This is the left feeler on a toy bee's head, ending in a ball. Datum: the centre of its hole in the top of the head, x forward, y to the left, z up.

The hole is 5.35 mm across and upright. It is split across x = 0 between the back and front of the hood, and the front goes on last. The hood's wall ends at most 2.5 mm below the datum. Underneath, a post on the hood's back ends at x = -1.6 mm, 12 mm below the datum, with a pilot for a 2.3 mm tapping screw driven from the front.

The ball should sit up and to the side, within 30 mm of the datum each way. Children pull it with 90 N, bend it and drop the toy on it. It must not turn in its hole. 100,000 a year.

Since the ball takes the falls, the feeler should bend and spring back. Polypropylene does that and moulds cheaply.

A 5.4 mm stalk curves out to a 9.6 mm ball, 19 mm to the side and 12 mm up. Both are cored from behind, the stalk by a curved 1.7 mm slot and the ball by a 4.2 mm hole, to avoid sink marks in front.

A 5.2 mm round neck fills the split hole. Below it a flat foot, 6.6 mm wide and 3.2 mm thick, reaches down to the post. It is wider than the hole, so it can't be drawn through, and its screw stops it turning. At the screw hole, 90 N over (6.6 - 2.6) x 3.2 = 12.8 mm² is 7 MPa, well under what PP bears. The hood's front then closes over neck and foot.

The part in CadQuery (millimetres):

```python
"""Left antenna."""

import math
import cadquery as cq

SMALL_CLEAR = 2.6
ANTENNA_PATH = [(-0.6, -2.5), (1.8, 3.5), (8, 9), (17, 11.7)]
ANTENNA_D, BALL_D, BALL_AT = 5.4, 9.6, (19, 12)
ANTENNA_NECK, ANTENNA_GRIP = 5.2, 2.7
ANTENNA_FOOT, ANTENNA_SCREW_DROP = ((-1.6, 1.6), 6.6, 15.2), 12  # the foot's x, width and depth under the hood's top


def slope(angle):
    return math.tan(math.radians(angle))


FORE = (1, 0, 0)
AFT = (-1, 0, 0)


def make_left_antenna():
    stalk = cq.Workplane("YZ").spline(ANTENNA_PATH).val()
    start = cq.Plane(origin=stalk.positionAt(0), xDir=FORE, normal=stalk.tangentAt(0))
    antenna = cq.Workplane(start).circle(ANTENNA_D / 2).sweep(cq.Workplane(obj=stalk))
    below = cq.Workplane("XY").box(40, 40, 20, centered=(True, True, False)).translate((0, 0, -20))
    antenna = antenna.cut(below)

    ball = cq.Workplane("YZ", origin=(0, *BALL_AT)).sphere(BALL_D / 2)
    antenna = antenna.union(ball)

    a, b, c = (stalk.positionAt(t).toTuple()[1:] for t in (0.2, 0.46, 0.72))
    core = (  # cored from behind
        cq.Workplane("YZ")
        .workplane(offset=-0.2)
        .moveTo(*a)
        .threePointArc(b, c)
        .wire()
        .offset2D(1.7 / 2)
        .extrude(-ANTENNA_D)
    )
    socket = cq.Solid.makeCone(
        4.2 / 2,
        4.2 / 2 + BALL_D * slope(2),
        BALL_D,
        cq.Vector(BALL_D / 2 - 2.6, *BALL_AT),
        cq.Vector(*AFT),
    )
    antenna = antenna.cut(core).cut(cq.Workplane(obj=socket))

    (back, front), wide, depth = ANTENNA_FOOT  # neck and foot
    neck = cq.Workplane("XY").circle(ANTENNA_NECK / 2).extrude(-ANTENNA_GRIP)
    foot = (
        cq.Workplane("XY")
        .box(front - back, wide, depth - ANTENNA_GRIP, centered=(False, True, False))
        .translate((back, 0, -depth))
    )
    screw = (
        cq.Workplane("YZ", origin=(back, 0, -ANTENNA_SCREW_DROP))
        .circle(SMALL_CLEAR / 2)
        .extrude(front - back)
    )
    return antenna.union(neck).union(foot).cut(screw)


result = make_left_antenna()
```
